This plate closes the back of a running robot's pelvis and carries the two drives that swing its legs sideways.

Datum: midway between the drive axes, x sideways, z up, y aft from the deck's rear edge.

- Drives: axes at x ±87, z 0. Their 96 mm flanges seat at y 8, with a 67.96 mm pilot 2 mm high and eight M4 threads on an 88 mm circle, the first 22.5° from vertical. The threads start behind the drive's 16.5 mm nose, at y 24.5. A 60.6 mm hub turns inside the pilot and reaches through the plate to the leg at y −1.
- Legs turn from y −1 forward.
- Deck edge: z 70 to 82, x ±106, with M5 threads at x ±25, ±55 and ±85 and 4 mm dowels at x ±70, all at z 76.
- Side frames: M4 threads at x ±110, z 76.
- Load per drive: 130 N m about its axis and 1.5 kN upward, at its bearing, y 16.5.
- The drive axes must line up with front bearings located from the same deck.
- Dry outdoor use; 100 a year.

The gap between deck and drive flanges fixes the thickness at 8 mm. The front face then clears the turning leg by 1 mm. I mill it from 6061-T6 plate and anodise it.

Each drive gets a rounded lobe reaching 50 mm from its axis, which backs the whole flange. Between the lobes only an 18 mm strip remains along the deck, since no drive sits there. Under the deck each lobe is about 80 mm wide, so 130 N m bends it to 130,000 / (8 × 80² / 6) = 15 MPa. The 1.5 kN acts 12.5 mm behind the plate's middle and bends the lobe the thin way, to 1,500 × 12.5 / (80 × 8² / 6) = 22 MPa, and presses it with 1,500 / (8 × 80) = 2 MPa. Together that is about 40 MPa; 6061-T6 yields at about 275.

The pilots are 68 mm bores. The M4 heads sink 4.2 mm, leaving 3.8 mm under them and a flush front face.

Alignment decides the set-up: both bores, one 4.03 mm dowel hole and one 4.03 × 5 mm slot are cut in one clamping. The slot takes up the scatter in the dowels' 140 mm spacing.

CAD program (CadQuery, mm):

```python
"""Pelvis rear plate. The deck's rear edge, y 0 in the brief, is y 65 here; x and z are the brief's."""

import math
import cadquery as cq

HIP_X = 87
CLEARANCE = {4: 4.5, 5: 5.5}
HEAD = {4: 7}
LEAD_IN = 0.4
DOWEL_D = 4
DOWEL_PLAY = 0.03  # an oversize reamer, in the piece that slides onto the dowels


def both_sides(*points):
    return [(k * x, z) for x, z in points for k in (1, -1)]


# The hip drive's seat
HUB = 60.6
PILOT = HUB + 7.4
MOUNT_CIRCLE = 88
MOUNT_ANGLES = [22.5 + a for a in range(0, 360, 45)]
UNDER_HEAD = 3.8

FRAME_X = 106  # inner faces of the side plates
PLATE = 8
EDGE_X = FRAME_X + PLATE / 2
FRAME_REAR = 65
FRONT_HALF = 117
DECK_Z, DECK = 70, 12
DECK_MID = DECK_Z + DECK / 2
REAR_BOLTS = both_sides((25, DECK_MID), (55, DECK_MID), (85, DECK_MID))
REAR_POST_BOLTS = both_sides((EDGE_X, DECK_MID))
REAR_DOWELS = both_sides((70, DECK_MID))  # they line up the two bearings of each roll axis
DOWEL_SLOT = 5  # each plate has a hole and a slot, which takes up the scatter of the dowels' distance
DRUM_R = 50

reach = HIP_X + DRUM_R
half = [
    (HIP_X - DRUM_R, 64),
    (HIP_X - DRUM_R, -DRUM_R),
    (reach, -DRUM_R),
    (reach, 20),
    (FRONT_HALF, 60),
    (FRONT_HALF, DECK_Z + DECK),
]
front_view = cq.Workplane("XZ", origin=(0, FRAME_REAR, 0))
plate = front_view.polyline(half + [(-x, z) for x, z in reversed(half)]).close().extrude(-PLATE)

# Corners, from the top down
for z, radius in ((DECK_Z + DECK, 3), (64, 8), (60, 20)):
    plate = plate.edges("|Y").filter(lambda e: abs(e.Center().z - z) < 0.1).fillet(radius)
plate = plate.edges("|Y").filter(lambda e: e.Center().z < 25).fillet(49)

# Pilot bores with a lead-in, and screw holes for the drives
plate = (
    plate.copyWorkplane(front_view)
    .pushPoints(both_sides((HIP_X, 0)))
    .hole(PILOT)
    .faces(">Y")
    .edges("%CIRCLE")
    .filter(lambda e: abs(e.radius() - PILOT / 2) < 0.01)
    .chamfer(LEAD_IN)
)
mount_points = [
    (x + MOUNT_CIRCLE / 2 * math.cos(math.radians(a)), MOUNT_CIRCLE / 2 * math.sin(math.radians(a)))
    for x in (-HIP_X, HIP_X)
    for a in MOUNT_ANGLES
]
plate = (
    plate.copyWorkplane(front_view)
    .pushPoints(mount_points)
    .cboreHole(CLEARANCE[4], HEAD[4] + 0.6, PLATE - UNDER_HEAD)
)

# Screws into the deck and the posts
plate = plate.copyWorkplane(front_view).pushPoints(REAR_BOLTS).hole(CLEARANCE[5])
plate = plate.copyWorkplane(front_view).pushPoints(REAR_POST_BOLTS).hole(CLEARANCE[4])

# Dowel hole and slot, cut with the drives' pilots
hole, slot = REAR_DOWELS
plate = plate.copyWorkplane(front_view).pushPoints([hole]).hole(DOWEL_D + DOWEL_PLAY)
plate = (
    plate.copyWorkplane(front_view)
    .pushPoints([slot])
    .slot2D(DOWEL_SLOT, DOWEL_D + DOWEL_PLAY)
    .cutBlind(-PLATE)
)

result = plate
```
